The outer half of the skin on a humanoid's right thigh. Origin: the hip pitch axis in the leg's middle plane; x forward, y up, z outward.

- It covers two drives at (0, 0) and (22, -124). Each is 120 mm across to z = 46, 113 to z = 76, and 74 to z = 92.8. They give off heat. A lead duct 11 mm wide runs up the side of each, 60 mm out from its axis up to z = 80, and rounded off from there to 52 mm out at z = 88: at the rear of the drive at (0, 0), and at the front of the other.
- It meets the inner half at z = 0.
- The plate that carries it has its outer face at z = 35, with M3 screws coming through at (-36, -70), (58, -54) and (8, -225).
- A hip link, 20 thick and 56 wide in the middle plane, enters at the top while the thigh swings from 40° back to 100° forward.
- The knee is at (0, -305). The shin, 52 wide, folds back to 105°.
- A 5 mm harness leaves for the shin at the back, near y = -222.
- A hanging wrist passes at z = 98.
- 20 a year.

The skin has to swell over two drums and narrow to a knee, all within about 400 mm of length. I sinter it from PA12 with a 1.6 mm wall, since 20 a year justify no mould.

The crown stands at z = 96. That leaves 1.6 mm inside over the drives, and 2 mm outside to the wrist. Both are tight, but the drives' length and the wrist leave only 5 mm between them. The rounded shoulders of the lead ducts come closer still: about 0.9 mm at the rear, but only 0.2 mm at the front, which is less than sintering holds. The crown's points (86, -139) and (84, -100) must move 1 mm forward.

Three 10 mm posts reach in to z = 35 and hold M3 inserts, so the screws clamp the shell to the plate.

Front and rear walls each have eleven vents, 3 × 28 mm, beside the drives. The seam edge is cut away at the top for the hip link's swing and at the bottom for the shin.

At the back a 12 mm boss forms an eye for the harness. It is slit to the seam, so the cable is laid in sideways, and its 5 mm bore grips the jacket. A lug beside the rear seam takes a cable tie.

The part in build123d (millimetres):

```python
"""Right outer thigh shell."""

import functools
from math import acos, sin, tan
from build123d import *

SHIN_HARNESS = 5
MOUNT_SCREWS = range(30, 360, 60)
END_PLAY = 0.3  # each side of a planet
PIN_FLOOR, PIN_ROOM = 1, 0.5  # the planet pins are shut in between blind holes
CASING_WALL = 3
CASING_SKIN = 1.5
CASING_BACK = 3.5
ROTOR_ROOM = 1
END_WINDING = 3
SHAFT_END = 4.3
LEAD_D = 1.6
BOARD_T = 1.6
BOARD_SPACER = 10
TIE = (2.5, 1)
COVER_WALL = 1.6
COVER_ROOM = 1.8


class LegDrive:
    """An outer-rotor motor round one planetary stage. z = 0 is the mounting face, and the output looks up.
    thinning: the share of the module that comes off each tooth; it leaves 8 minutes of arc at a large output, and 12 at a medium one."""

    def __init__(self, **sizes):
        self.__dict__.update(sizes)
        self.sun_teeth, self.planet_teeth, self.ring_teeth = self.teeth
        self.ratio = 1 + self.ring_teeth / self.sun_teeth
        self.face = self.rise + 1
        self.mount_angles = MOUNT_SCREWS
        self.bearing_back = self.bearing_top - self.bearing[2]
        self.flange_back = self.bearing_back - 1.5
        self.gear_front = self.flange_back - 1
        self.gear_back = self.gear_front - self.gear_width
        self.cage_back = self.gear_back - END_PLAY - self.cage_t
        self.sun_shoulder = self.gear_back - self.hob_room
        self.stem_seat = self.gear_front + END_PLAY + self.nose[2] + 1.5
        self.orbit = self.module * (self.sun_teeth + self.planet_teeth) / 2
        self.stack_front = self.flange_back - self.ring_t - 1 - END_WINDING
        self.stack_back = self.stack_front - self.stack
        self.web_front = self.stack_back - END_WINDING - 1
        self.wall_front = self.web_front - self.web_t - 0.8
        self.back = self.wall_front - CASING_BACK
        self.board = self.back - BOARD_SPACER
        self.shaft_end = self.board + SHAFT_END
        self.end = self.board - BOARD_T - COVER_ROOM - COVER_WALL
        self.bore = self.od - 2 * CASING_WALL
        self.room = self.rotor_od + 2 * ROTOR_ROOM
        self.slim = self.room + 2 * CASING_SKIN
        self.lead_r = self.slim / 2 + LEAD_D / 2 + 0.3
        self.slot_floor = self.stack_front - 2
        self.backlash = round(self.thinning * self.module, 3)
        self.pin_start = self.cage_back + PIN_FLOOR + PIN_ROOM
        self.radial_z = self.flange_back + 2.6


LARGE = LegDrive(
    name="Large", od=120, boss=96, rise=8, mount_pcd=106, mount_screw=4, pilot=24, output_pcd=42, output_screw=6, dowel=5, output_depth=11.5,
    bearing=(50, 80, 13), shoulders=(57, 72), bearing_top=5.5, module=0.7, teeth=(12, 42, 96), thinning=0.03, gear_width=12, hob_room=8, needle=(8, 12, 10), pin_length=22, nose=(6, 13, 5),
    planet_room=31, cage_t=5, cage_pcd=42, cage_screw=(4, 25), ring_od=94, ring_t=3, ring_pcd=88, ring_screw=(3, 16), ring_dowel=(4, 12),
    stator_bore=74, stator_od=100, stack=16, yoke_bore=104, rotor_od=108, web_t=2.5, rotor_hub=20, rated=4, peak=12)
LINK_WEB = 20
THIGH_GAP = 27  # each plate from the leg's middle plane
THIGH_FACE = THIGH_GAP + LARGE.rise
SHELL_POSTS, POST_D = ((-36, -70), (58, -54), (8, -225)), 10
SHELL_WALL, SEAM = 1.6, 0.15
VENTS, VENT = (*range(-32, -4, 8), *range(-148, -96, 8)), (3, 38, 66)  # in the front and rear walls, beside each drive: width, from and to
THIGH_RIM = [(0, 65), (-33, 56), (-56, 33), (-65, 0), (-60, -48), (-52, -98), (-41, -148), (-26, -195), (-22, -235), (-31, -275), (-37, -308), (-24, -334), (4, -341),
             (29, -324), (43, -290), (60, -255), (78, -212), (90, -160), (87, -105), (79, -52), (68, -2), (57, 33), (33, 56)]
THIGH_CROWN = [(0, 65), (-33, 56), (-56, 33), (-65, 0), (-58, -48), (-50, -98), (-39, -146), (-30, -166), (-21, -181), (-11, -194), (1, -204), (14, -210), (28, -209),
               (42, -203), (55, -193), (67, -180), (78, -163), (86, -139), (84, -100), (75, -50), (66, -2), (56, 33), (33, 56)]
THIGH_CHEEK = [(0, 40), (-20, 35), (-35, 20), (-41, 0), (-45, -48), (-42, -98), (-33, -148), (-23, -195), (-20, -235), (-28, -275), (-34, -308), (-22, -331), (4, -338),
               (27, -322), (39, -290), (50, -255), (60, -212), (68, -160), (69, -105), (65, -52), (48, -2), (35, 20), (20, 35)]
OUTER_ROWS = [(0, 0, 0), (13, 0, 0), (26, 0.005, 0), (37, 0.04, 0), (46, 0.15, 0), (54, 0.32, 0), (62, 0.52, 0), (70, 0.72, 0.2), (78, 0.88, 1), (85, 0.97, 3), (90.5, 1, 7.5), (94, 1, 15), (96, 1, 23)]
INNER_ROWS = [(0, 0, 0), (7, 0.02, 0), (14, 0.1, 0), (21, 0.26, 0), (27, 0.5, 0), (32, 0.76, 0), (35.5, 0.96, 1), (38, 1, 5), (39.5, 1, 12)]
KNEE_OPENING = (-262, -277)  # the shells end here between their cheeks: back, front
CABLE_EYE = (-23, -222, 14, 235)  # place and heading
TIE_LUG, TIE_LUG_SIZE = (192, -45, -130, 6), (7, 5, 4)  # beside the rear seam: heading and place; length, width, height
DOWN = (Align.CENTER, Align.CENTER, Align.MAX)
FLIP = Rot(180, 0, 0)
FORWARD = Location(Plane((0, 0, 0), x_dir=(0, 1, 0), z_dir=(1, 0, 0)))  # x across, y up, looking forward


def lathe_section(*corners):
    """Half a turned section from (diameter, z) corners; a third number chamfers that corner."""
    points = []
    for k, (d, z, *edge) in enumerate(corners):
        here = Vector(d / 2, z)
        beside = [Vector(c[0] / 2, c[1]) for c in (corners[k - 1], corners[(k + 1) % len(corners)])]
        points += [here + (p - here).normalized() * edge[0] for p in beside] if edge else [here]
    return Face(Wire.make_polygon([(p.X, 0, p.Y) for p in points]))


def outline(*corners, z=0):
    """A flat face through (x, y) corners; a third number rounds that corner."""
    runs = []
    for k, (x, y, *radius) in enumerate(corners):
        here = Vector(x, y, z)
        a, b = [(Vector(c[0], c[1], z) - here).normalized() for c in (corners[k - 1], corners[(k + 1) % len(corners)])]
        if not radius:
            runs.append([here])
            continue
        half = acos(a.dot(b)) / 2
        reach = radius[0] / tan(half)
        runs.append([here + a * reach, here + (a + b).normalized() * radius[0] * (1 / sin(half) - 1), here + b * reach])
    return closed(runs)


def rounded_box(x0, x1, y0, y1, r, z=0):
    return outline((x0, y0, r), (x1, y0, r), (x1, y1, r), (x0, y1, r), z=z)


def closed(runs):
    """Arcs (three points) and corners (one), joined by straight lines."""
    edges = []
    for run, after in zip(runs, runs[1:] + runs[:1]):
        if len(run) == 3:
            edges.append(Edge.make_three_point_arc(*run))
        if (run[-1] - after[0]).length > 1e-6:
            edges.append(Edge.make_line(run[-1], after[0]))
    return Face(Wire(edges))


def sink(on, spots, *steps):
    """Cuts a hole of (diameter, depth) steps at each spot, down from the plane 'on'."""
    tool = lathe_section((0, 0), *steps, (0, steps[-1][1]))
    cutter = Solid.revolve(tool, 360, Axis.Z)
    add([on * Pos(x, y) * cutter for x, y in spots], mode=Mode.SUBTRACT)


def top(z):
    return Pos(0, 0, z)


def under(z):
    """A face that looks down; spots on it keep their x and change the sign of y."""
    return Pos(0, 0, z) * FLIP


def flipped(spots):
    return [(x, -y) for x, y in spots]


def drilled(on, spots, d, depth):
    sink(on, spots, (d, 0), (d, -depth))


CENTRE = [(0, 0)]


def edge_face(angle, x, y, z):
    """An upright face through a point, looking along 'angle'; spots on it are (down, along the edge)."""
    return Pos(x, y, z) * Rot(0, 0, angle) * Rot(0, 90, 0)


def loop_through(points, z):
    return Wire([Edge.make_spline([Vector(x, y, z) for x, y in points], periodic=True, parameters=list(range(len(points) + 1)))])


def inset(points, by):
    """Anticlockwise points, moved inward."""
    steps = [(Vector(*points[(k + 1) % len(points)]) - Vector(*p)).normalized() + (Vector(*p) - Vector(*points[k - 1])).normalized() for k, p in enumerate(points)]
    return [(x - by * t.Y / t.length, y + by * t.X / t.length) for (x, y), t in zip(points, steps)]


@functools.cache
def thigh_body(outer, wall=0):
    """The outer or inner half of the thigh's skin; with a wall, the room inside it."""
    rows, goal, sign = (OUTER_ROWS, THIGH_CROWN, 1) if outer else (INNER_ROWS, THIGH_CHEEK, -1)
    sections = []
    for height, share, step in rows:
        points = [(x + (gx - x) * share, y + (gy - y) * share) for (x, y), (gx, gy) in zip(THIGH_RIM, goal)]
        sections.append(loop_through(inset(points, step + wall), sign * (max(height, SEAM) - wall)))
    return Solid.make_loft(sections)


def thigh_openings():
    """The slot that the hip link swings in, and the mouth of the knee."""
    slot = outline((-6, -29), (-22, -20), (-102, 69), (-40, 110), (110, 110), (111, -54), z=-LINK_WEB / 2 - 1)
    mouth = outline((-60, KNEE_OPENING[0]), (-60, -360), (70, -360), (70, KNEE_OPENING[1]), (20, KNEE_OPENING[1]), (0, KNEE_OPENING[0]), z=-THIGH_GAP)
    return [Solid.extrude(slot, (0, 0, LINK_WEB + 2)), Solid.extrude(mouth, (0, 0, 2 * THIGH_GAP))]


def shell_posts(outer, start):
    return [Solid.make_cylinder(POST_D / 2, 100, Plane((x, y, start), z_dir=(0, 0, 1 if outer else -1))) for x, y in SHELL_POSTS]


@functools.cache
def make_right_outer_thigh_shell():
    x, y, z, heading = CABLE_EYE
    with BuildPart() as shell:
        add(thigh_body(True))
        add(thigh_body(True, SHELL_WALL).cut(*shell_posts(True, THIGH_FACE)), mode=Mode.SUBTRACT)
        add(thigh_openings(), mode=Mode.SUBTRACT)
        drilled(under(THIGH_FACE), flipped(SHELL_POSTS), 4, 6)
        for level in VENTS:
            extrude(FORWARD * rounded_box(level - VENT[0] / 2, level + VENT[0] / 2, *VENT[1:], 1.4), amount=100, both=True, mode=Mode.SUBTRACT)
        # the harness leaves for the shin through an eye at the back, which is slit to the seam and grips its jacket
        eye = edge_face(heading, x, y, z)
        add(Solid.make_cylinder(6, 9, Plane(eye * top(-2))))
        drilled(eye * top(8), CENTRE, SHIN_HARNESS, 24)
        with Locations(eye * top(-4)):
            Box(z + 1, SHIN_HARNESS - 1, 24, align=(Align.MIN, Align.CENTER, Align.CENTER), mode=Mode.SUBTRACT)
        length, width, height = TIE_LUG_SIZE
        with Locations(edge_face(*TIE_LUG) * top(height)):
            Box(length, width, height + SHELL_WALL / 2, align=DOWN)
        with Locations(edge_face(*TIE_LUG) * top(height / 2)):
            Box(TIE[0] + 0.5, width, TIE[1] + 0.5, mode=Mode.SUBTRACT)
    return shell.part


result = make_right_outer_thigh_shell()
```
